- Function: carry the field of a two-pole, 50 Hz capacitor motor in a hoist, with two equal windings set 90 degrees apart.
- Datum: front face, level with the front of the rotor core.
- Rotor core: 53.4 across, 0 to 52. Behind it, at 58 to 72, turns a pole wheel of the same diameter, which must be magnetised by the same field to free the brake.
- Frame: aluminium, bored 102, holds this part by its outside and leads off its heat. A 3 mm pin may be driven in radially from the frame's 108 mm outside, to a depth of 8.
- Torque: 1.9 N m at most.
- Insulation class B; windings and frame get hot.
- Annual need: 5,000.

An alternating field needs thin sheets, so the core is a stack of stamped M400-50A laminations, interlocked in the die. It is 70 mm long: 52 mm for the rotor, and the rest to reach over 12 of the pole wheel's 14 mm.

The 54 mm bore leaves an air gap of 0.3 mm. Twenty-four slots give each winding six per pole. The slots widen outward, so the teeth keep a width of about 3.5 mm. Two poles send much flux round the back, hence a yoke 11.5 mm deep. It sees 27 / 11.5 = 2.3 times the gap's peak density and the teeth about 2.0 times, so neither is wasted. Slot openings are 2 mm wide, for the wire.

The outside is 102.1 mm, a shrink fit. Aluminium grows faster than steel, and 0.1 / (102 x 11e-6) = 89 K of heating would free it. A hole at mid-length therefore takes the pin.

The part in FreeCAD (millimetres):

```python
"""Stator core."""

import FreeCAD as App
import Part
from FreeCAD import Vector

STATOR_D = 102
STATOR_BORE = 54
STATOR_SLOTS = 24
STATOR_YOKE, SLOT_ENDS, STATOR_GRIP, STATOR_PIN = 11.5, (2.2, 3), 0.1, (3, 8)  # the pin holds the stator when the frame is hot
FRAME_D = 108
STATOR_L = 70


def stator_pin_hole(z):
    d, length = STATOR_PIN
    inward = Vector(0, -1, 0)
    start = Vector(0, FRAME_D / 2, z)
    hole = Part.makeCylinder(d / 2, length, start, inward)
    tip = Part.makeCone(d / 2, 0, 0.3 * d, start + inward * length, inward)
    return hole.fuse(tip)


def polar_copies(shape):
    return [
        shape.rotated(Vector(0, 0, 0), Vector(0, 0, 1), i * 360 / STATOR_SLOTS)
        for i in range(STATOR_SLOTS)
    ]


def stator_slots(shrink=0.0):
    inner, outer = STATOR_BORE / 2 + 1 + SLOT_ENDS[0], STATOR_D / 2 - STATOR_YOKE - SLOT_ENDS[1]
    small, large = (radius - shrink for radius in SLOT_ENDS)
    a, b = Vector(inner, -small, 0), Vector(outer, -large, 0)
    c, d = Vector(outer, large, 0), Vector(inner, small, 0)
    wire = Part.Wire([
        Part.LineSegment(a, b).toShape(),
        Part.Arc(b, Vector(outer + large, 0, 0), c).toShape(),
        Part.LineSegment(c, d).toShape(),
        Part.Arc(d, Vector(inner - small, 0, 0), a).toShape(),
    ])
    return polar_copies(Part.Face(wire))


def stator_stack():
    core = Part.makeCylinder((STATOR_D + STATOR_GRIP) / 2, STATOR_L)
    core = core.cut(Part.makeCylinder(STATOR_BORE / 2, STATOR_L))
    core = core.cut([slot.extrude(Vector(0, 0, STATOR_L)) for slot in stator_slots()])
    opening = Part.makeBox(4, 2, STATOR_L, Vector(STATOR_BORE / 2 - 2, -1, 0))
    return core.cut(polar_copies(opening))


stack = stator_stack()
core = stack.cut(stator_pin_hole(STATOR_L / 2))

result = core
Part.show(result)
```
